This nut closes an ER20 collet on the cutter of a router spindle and must also pull the collet out again when loosened.

- Shaft thread: M25 x 1.5, running back 18 mm from the shaft's front face. Spanner flats on the shaft start 19 mm behind that face.
- Collet, just seated: front face 11.2 mm ahead of the shaft. It has a 30 degree cone (per side) 4.8 mm long growing to a 21 mm edge, then a groove 17.4 mm across and 2.8 mm wide.
- As the collet closes by 1 mm, the nut advances up to 4.4 mm and the collet moves 0.87 mm further into the nut's cone.
- The collet must click in by hand, without loose pieces.
- Shanks up to 13 mm pass through.
- Tightening: up to 80 N m with an open spanner.
- 24,000 rpm, 300 N sideways.

A full lip inside would hold the collet but never let it in. I bore the lip to 20.7 mm, 0.9 mm off centre. On one side it reaches 1 mm under the collet's 21 mm edge; on the other it vanishes. The collet hooks in at a slant and springs 0.3 mm to click straight.

The lip is 1.4 mm wide in the 2.8 mm groove, with 1 mm free behind it, more than the 0.87 mm the collet moves. Two 2 mm holes in the rear face, on the lip's side, take out its unbalance.

The 30 degree seat runs from 16 to 21 mm and must not gall under 80 N m, so I turn the nut in 42CrMo4, harden and grind it, then blacken it. It is 34 mm across, 4.5 mm thick over the 12 mm thread, with a 30 mm hexagon in front. At 22.5 mm long and fully tightened, it stops 4 mm short of the shaft's flats.

The part in OpenSCAD (millimetres):

```openscad
// Collet nut. Its front face lies on z = 0, the thread below it.
// SHAFT_END and NUT_FACE count from the front face of the spindle's body, with the collet just seated:
// the shaft's front face then lies at z = -12.

$fn = 96;
eps = 0.01;

SHAFT_END = 54.5;
NOSE_THREAD = 25;
COLLET_D = 21;
COLLET_GAUGE = 11.2;
SEAT_ANGLE = 30;
COLLET_CONE_L = 4.8;
NUT_D = 34;
NUT_L = 22.5;
NUT_FACE = 66.5;
NUT_AF = 30;
HEX_L = 8.5;
NUT_MOUTH_D = 16;
NUT_CROWN_D = 25;
NUT_CROWN_L = 3.5;
LIP_D = 20.7;  // the collet springs 0.3 to pass the lip
LIP_OFFSET = 0.9;
LIP_LEAD_IN = 0.3;
NUT_THREAD_L = 12;
LIP_W = 1.4;  // 1 mm stays free behind the lip, of which the closing collet takes 0.87
LIP_PLAY = 0.4;
TRIM_D = 2;  // two holes that balance the lip
TRIM_DEPTH = 4.7;
TRIM_R = 14.6;
TRIM_ANGLE = 15;
COLLET_FACE = SHAFT_END + COLLET_GAUGE;

// The diameter that a cone of d has grown to after length.
function cone(d, length, angle) = d + 2 * length * tan(angle);

function reverse(points) = [for (i = [len(points) - 1 : -1 : 0]) points[i]];

module half_section(outside, inside) {
    polygon([for (p = concat(outside, reverse(inside))) [p[0] / 2, p[1]]]);
}

// A hole along -z with the drill's point.
module blind_hole(d, depth) {
    rotate_extrude()
        half_section([[d, eps], [d, -depth]], [[0, eps], [0, -depth - d / 2 * tan(31)]]);
}

COLLET_FRONT_D = cone(COLLET_D, -COLLET_CONE_L, SEAT_ANGLE);
SEAT_APEX = COLLET_FACE - NUT_FACE;  // where the collet's face lies in the nut
RECESS_D = COLLET_D + 0.3;

// The height at which the seat has the diameter d.
function seat_z(d) = SEAT_APEX - (d - COLLET_FRONT_D) / 2 / tan(SEAT_ANGLE);

SEAT_FROM = seat_z(NUT_MOUTH_D);
SEAT_TO = seat_z(COLLET_D);
LIP_FROM = SEAT_APEX - COLLET_CONE_L - LIP_PLAY;
LIP_BORE = LIP_D - 2 * LIP_OFFSET - 1;  // lies wholly within the off-centre bore

NUT_OUTSIDE = [
    [NUT_CROWN_D, 0], [NUT_D, -NUT_CROWN_L], [NUT_D, 1 - NUT_L], [NUT_D - 2, -NUT_L]
];
NUT_INSIDE = [
    [NUT_MOUTH_D + 0.6, 0], [NUT_MOUTH_D, -0.3], [NUT_MOUTH_D, SEAT_FROM],
    [COLLET_D, SEAT_TO], [RECESS_D, SEAT_TO], [RECESS_D, LIP_FROM],
    [LIP_BORE, LIP_FROM], [LIP_BORE, LIP_FROM - LIP_W], [NOSE_THREAD + 0.4, LIP_FROM - LIP_W],
    [NOSE_THREAD + 0.4, NUT_THREAD_L - NUT_L], [NOSE_THREAD, NUT_THREAD_L - NUT_L],
    [NOSE_THREAD, 0.2 - NUT_L], [NOSE_THREAD + 0.4, -NUT_L]
];

// The bore of the lip, with its lead-in at the bottom.
module lip_bore() {
    rotate_extrude()
        polygon([
            [0, -eps],
            [LIP_D / 2 + LIP_LEAD_IN + eps, -eps],
            [LIP_D / 2, LIP_LEAD_IN],
            [LIP_D / 2, LIP_W + eps],
            [0, LIP_W + eps]
        ]);
}

module nut() {
    difference() {
        rotate_extrude()
            half_section(NUT_OUTSIDE, NUT_INSIDE);

        // the hexagon
        translate([0, 0, -HEX_L])
            linear_extrude(HEX_L + eps)
                difference() {
                    circle(NUT_D);
                    rotate(30)
                        circle(NUT_AF / 2 / cos(30), $fn = 6);
                }

        // the off-centre lip that draws the collet out
        translate([LIP_OFFSET, 0, LIP_FROM - LIP_W])
            lip_bore();

        for (side = [-1, 1])
            rotate(180 + side * TRIM_ANGLE)
                translate([TRIM_R, 0, -NUT_L])
                    rotate([180, 0, 0])
                        blind_hole(TRIM_D, TRIM_DEPTH);
    }
}

nut();
```
